- Screens the brazed edge between a ceramic tube and its steel cap from electric field and metal vapour, inside a 12 kV vacuum switch (75 kV impulse).
- Datum: the cap's flat inner face, z = 0. The shield is brazed to it round a flange 49.8 mm across.
- At one end of the switch a collar's rim overlaps the shield, leaving 0.7 mm above the face for sheet and filler.
- The ceramic starts at z = 5, with a 76 mm bore.
- A moving steel cup, 52.2 mm across, comes down the middle to z = 9 in service and z = 6 at most. Its cut edge should then be screened too.
- A floating shield ends at z = 20.7; keep 8 mm from it.
- One design for both ends: 40,000 a year.

A ring of 0.6 mm 304L fits under the collar's rim with 0.1 mm left for filler. It is drawn, since the shape is an open wall on a flat flange.

The wall rises to z = 11, so it covers the first 6 mm of ceramic and the moving cup's edge at z = 9, and still leaves 9.7 mm to the floating shield. Its 61 mm bore clears the cup by 4.4 mm all round.

A plain top edge would stand in a strong field. The sheet is instead turned back over a full round, 5 mm wide, and runs down again for 5 mm. The cut edge ends at z = 3.5, below the start of the ceramic and inside the cap, where there is hardly any field. This outer skirt is 71 mm across and leaves 2.5 mm to the tube. The 50 mm hole centres the shield on the flange.

The model, in OpenSCAD:

```openscad
// End shield. Screens the brazed edge of the ceramic; it is drawn back over a full round, so that its cut edge lies inside the cap.

$fn = 192;

FLANGE_D = 50;
// thickness of the sheet, and inner radius of its bend
SCREEN_T = 0.6;
SCREEN_BEND = 1.5;
END_SHIELD_BORE = 61;
END_SHIELD_H = 11;
END_SHIELD_ROUND = 2.5;
END_SHIELD_SKIRT = 5;

ARC_STEPS = 24;

// Points of an arc, from angle a to angle b.
function arc(centre, r, a, b) = [
    for (i = [0 : ARC_STEPS])
        let (t = a + (b - a) * i / ARC_STEPS)
            centre + r * [cos(t), sin(t)]
];

r = END_SHIELD_BORE / 2;  // bore side of the upright wall
bend = [r - SCREEN_BEND, SCREEN_T + SCREEN_BEND];
crown = [r + END_SHIELD_ROUND, END_SHIELD_H - END_SHIELD_ROUND];
skirt_r = crown[0] + END_SHIELD_ROUND;
skirt_z = crown[1] - END_SHIELD_SKIRT;

// A drawn shell: the outline of its sheet, revolved.
rotate_extrude()
    polygon(concat(
        // underside of the flange, outside of the wall, inside of the skirt
        [[FLANGE_D / 2, 0]],
        arc(bend, SCREEN_BEND + SCREEN_T, -90, 0),
        arc(crown, END_SHIELD_ROUND - SCREEN_T, 180, 0),
        [[skirt_r - SCREEN_T, skirt_z], [skirt_r, skirt_z]],
        // and back over the crown, down the bore
        arc(crown, END_SHIELD_ROUND, 0, 180),
        arc(bend, SCREEN_BEND, 0, -90),
        [[FLANGE_D / 2, SCREEN_T]]
    ));
```
